At the driven end of a linear unit, a cover closes the pulley block and takes the heads of the two long screws that hold the block to its profile. The block's end face is 160 mm wide and 65 high. It has two openings, 56 wide and 59 high, centred 40 mm to each side of the middle, where belts run. Between them is a solid web 24 mm wide. The M6 screws lie in the middle of that web, 15 and 50 mm above the lower edge; they pass through 100 mm of block into threads 20 mm deep. The face is in sight and within reach of operators. 120 a year.

A flat plate does both jobs, so the cap is laser-cut from 7.94 mm 6061-T6, drilled in a jig and powder-coated. It has no bends or pockets.

The outline follows the block, 160 x 65 mm, with 2 mm corners, and covers both belt openings fully. Two 6.6 mm holes take the M6 screws. Their heads press straight onto the 24 mm web behind, so the clamping force does not bend the plate.

The thickness suits a stock screw length: 120 mm less 100 of block and 7.94 of cap leaves 12 mm in the profile's thread, twice the screw's diameter. It also keeps the wide, unsupported parts over the openings stiff if someone leans on them.

CAD program (CadQuery, mm):

```python
"""Beam end cap. x runs up from the block's lower edge, y across from its middle; z = 0 lies on the block's end face."""

import cadquery as cq

CLEAR = {3: 3.4, 4: 4.5, 5: 5.5, 6: 6.6, 8: 9}  # ISO 273 clearance holes

WIDE = 160  # width of this unit
END_H = 65
CAP_T = 7.94
END_SCREWS = [(0, 15), (0, 50)]  # (across from the middle, height)

cap = (
    cq.Workplane("XY")
    .box(END_H, WIDE, CAP_T, centered=(False, True, False))
    .edges("|Z")
    .fillet(2)
)

screw_holes = (
    cq.Workplane("XY")
    .pushPoints([(z, y) for y, z in END_SCREWS])
    .circle(CLEAR[6] / 2)
    .extrude(CAP_T)
)

result = cap.cut(screw_holes)
```
